A drive link in a circuit breaker moves 42 mm at each closing and opening. A small pin standing out from it works the open/closed flag and the operations counter. Distances are from the link's face on the pin's side.
- Drive link: 5 mm thick, with a 6 mm hole. The pin must never work loose from it, and won't be taken out.
- Flag link: 2 mm thick with a 5.2 mm eye, from 26.5 to 28.5 mm. It turns on the pin and has to come off for service.
- Counter: at the end of each opening its 6 mm plunger is pushed back by the pin's side, centred 6.5 mm from the face.
- Allow 50 N at the flag link for the shock of each stroke, over 10,000 operations.
- Indoors; 1,500 a year.

The fixed end decides the material. Riveting holds through 10,000 shocks where a thread could loosen, so the pin is turned from C10C, a rivet steel soft enough to be upset cold.

- The seat is 6.03 mm in diameter and 5 mm long, pressed into the link's hole. Its end is riveted over to a head 7.6 mm across and 0.6 mm high.
- An 8 mm shank stands on the link's face as the shoulder for riveting, and runs out to 26.3 mm. The counter's plunger meets it on plain cylinder.
- The outer end steps down to a 5 mm journal for the flag link. The step keeps that link in its plane, and a clip in a groove at 28.8 mm holds it on and comes off for service.
- The seat is the weakest loaded section: 50 N x 27.5 mm = 1.4 N m, or 64 MPa in 6 mm.

The part in FreeCAD (millimetres):

```python
"""Horn pin."""

import FreeCAD as App
import Part
from FreeCAD import Vector

RUNNING = 0.05
PRESS = 0.03
END_PLAY = 0.3
SIDE_PLAY = 0.2
CLIPS = {5: (4, 9, 0.7), 6: (5, 11, 0.7), 8: (6, 12, 0.7), 10: (8, 16, 1), 12: (9, 18.5, 1.1), 16: (12, 23, 1.3)}  # DIN 6799, by shaft: groove, outside, thickness
LINK_PLAY = 0.5
HORN_SEAT_D, HORN_PIN_D, HORN_HEAD = 6, 8, (7.6, 0.6)
ROLLER_X = -33
ROLLER_W = 28
LINK_T = 5
LINK_XS = (ROLLER_X - LINK_PLAY - LINK_T, ROLLER_X + ROLLER_W + LINK_PLAY)
FLAG_LINK_X = 27
FLAG_PIN_D = 5
FLAG_LINK_T = 2


def boss(d, z0, z1):
    return Part.makeCylinder(d / 2, z1 - z0, Vector(0, 0, z0))


def groove(inner, outer, z, width):
    return boss(outer, z, z + width).cut(boss(inner, z, z + width))


def clip_groove(d, z):
    """The groove for a DIN 6799 clip that lies from z upward."""
    return groove(CLIPS[d][0], d + 1, z, CLIPS[d][2] + RUNNING)


def shaft(d, z0, z1, edge=0.5):
    points = [(0, z0), (d / 2 - edge, z0), (d / 2, z0 + edge), (d / 2, z1 - edge), (d / 2 - edge, z1), (0, z1)]
    section = Part.makePolygon([Vector(r, 0, z) for r, z in points + points[:1]])
    return Part.Face(section).revolve(Vector(0, 0, 0), Vector(0, 0, 1), 360)


def riveted_seat(d, head):
    """The end of a pin that is pressed into a link and riveted over."""
    return boss(d + PRESS, -LINK_T, 0).fuse(boss(head[0], -LINK_T - head[1], -LINK_T))


link_at, journal = FLAG_LINK_X - LINK_XS[1] - LINK_T, 5
part = riveted_seat(HORN_SEAT_D, HORN_HEAD)
part = part.fuse(boss(HORN_PIN_D, 0, link_at - SIDE_PLAY))
part = part.fuse(shaft(FLAG_PIN_D, 1, link_at - SIDE_PLAY + journal))
part = part.cut(clip_groove(FLAG_PIN_D, link_at + FLAG_LINK_T + END_PLAY))

result = part.removeSplitter()
Part.show(result)
```
